A kerbside locker platform has a moving deck, and the mechanism under it must be closed off from the street. This panel covers the front end. The datum is its middle, at ground level.
- The deck's top is 351.9 mm up at its normal height. From there the deck rises 50 mm and sinks 70 mm, 6 mm behind the panel. The panel shifts 40 mm with the platform and must not touch the ground.
- It fits between two side skirts, whose inner faces are 643.1 mm out and outer faces 645 mm out, and is held by a 40 mm steel tube behind its foot.
- A rubber safety strip, 8 mm wide, lies along its top edge on the outside. It runs from 10 mm outside one side skirt to 10 mm outside the other, and turns the corner at the kerb.
- A stop button is centred 250 mm toward the kerb and 280 mm up. It has two M4 screws, 40 mm apart across and 54 mm in height. Its lead enters from below through a 12 mm grommet.
- Rain, salt and kicks; 20 a year.

The panel is a 1.9 mm S235 sheet, laser cut and bent once. It is 346.9 mm high and hangs 5 mm above the ground, so its top is level with the deck at its normal height and it can slide freely.

The top edge folds outward into a lip that stands 10 mm proud, a flat seat for the 8 mm strip. The same fold stiffens the long free edge against kicks. The lip is 1,310 mm long, wider than the 1,286.2 mm panel. It runs on past both side skirts and carries the strip to its full width without a separate piece. It sticks out at shin height beside the pavement, where square sheet corners can cut. So its two outer corners are rounded by 3 mm, and so is the one behind them at the end away from the kerb, where the lip ends free. The strip's square corners overhang these rounds by 1.2 mm at most, in soft rubber. All cut edges are broken by 0.5 mm before coating, which the model leaves out.

Two 4.5 mm holes take the stop button. A 12 mm hole for its lead lies 130 mm below the button's centre, which leaves room for a gland and a bend. The panel is powder coated after welding, so the cut edges and the holes are covered too.

CAD program (FreeCAD, mm):

```python
"""Front skirt. With the holes for a stop button and its lead. z = 0 is its lower edge, 5 mm above the ground; the kerb lies toward -x, and -y points outward"""

import math
import FreeCAD as App
import Part
from FreeCAD import Vector

SHEET = 1.9
FRAME_TOP = 350  # top of the deck's frame, under the deck's sheet
DECK_TOP = FRAME_TOP + SHEET
PLATFORM_W = 1290
LIP = 10
LIP_CORNER = 3  # round the lip's free corners; all cut edges are broken by 0.5 as well, which isn't drawn
SKIRT_GAP = 5
PLATFORM_STOP = (250, 280, 150)
LEAD_HOLE = 12  # for a grommet, wherever a thin lead passes a panel
STATION_SCREWS = [(-20, -27), (20, 27)]
BEND = 2  # inside radius

SKIRT_H = DECK_TOP - SKIRT_GAP
INSIDE_W = PLATFORM_W - 2 * SHEET


def skirt(length):
    """Along x, its outer face on y = 0, with the lip folded out along the top."""
    x = -length / 2
    cy, cz = -BEND, SKIRT_H - SHEET - BEND  # centre of the bend

    def bend(r):
        k = r * math.sqrt(0.5)
        return Part.Arc(Vector(x, cy + r, cz), Vector(x, cy + k, cz + k), Vector(x, cy, cz + r)).toShape()

    def line(y0, z0, y1, z1):
        return Part.LineSegment(Vector(x, y0, z0), Vector(x, y1, z1)).toShape()

    section = Part.Wire([
        line(SHEET, 0, SHEET, cz),
        bend(BEND + SHEET),
        line(cy, SKIRT_H, -LIP, SKIRT_H),
        line(-LIP, SKIRT_H, -LIP, SKIRT_H - SHEET),
        line(-LIP, SKIRT_H - SHEET, cy, SKIRT_H - SHEET),
        bend(BEND),
        line(0, cz, 0, 0),
        line(0, 0, SHEET, 0),
    ])
    return Part.Face(section).extrude(Vector(length, 0, 0))


def make_short_skirt():
    """Its lip runs straight on past both ends of the panel, with rounded corners."""
    lip = Part.makeBox(PLATFORM_W + 2 * LIP, LIP - BEND, SHEET, Vector(-PLATFORM_W / 2 - LIP, -LIP, SKIRT_H - SHEET))
    free = [e for e in lip.Edges
            if e.BoundBox.ZLength > SHEET / 2
            and (e.CenterOfMass.x > 0 or e.CenterOfMass.y < -LIP / 2)]  # all but the inner one at the kerb
    # the long edges have no height, so only the upright ones are taken
    return skirt(INSIDE_W).fuse(lip.makeFillet(LIP_CORNER, free)).removeSplitter()


along, z, lead = PLATFORM_STOP
holes = [(u - along, z + v, 4.5) for u, v in STATION_SCREWS] + [(-along, lead, LEAD_HOLE)]
rods = [Part.makeCylinder(d / 2, SHEET + 2, Vector(x, -1, high - SKIRT_GAP), Vector(0, 1, 0)) for x, high, d in holes]
panel = make_short_skirt().cut(rods)

result = panel
Part.show(result)
```
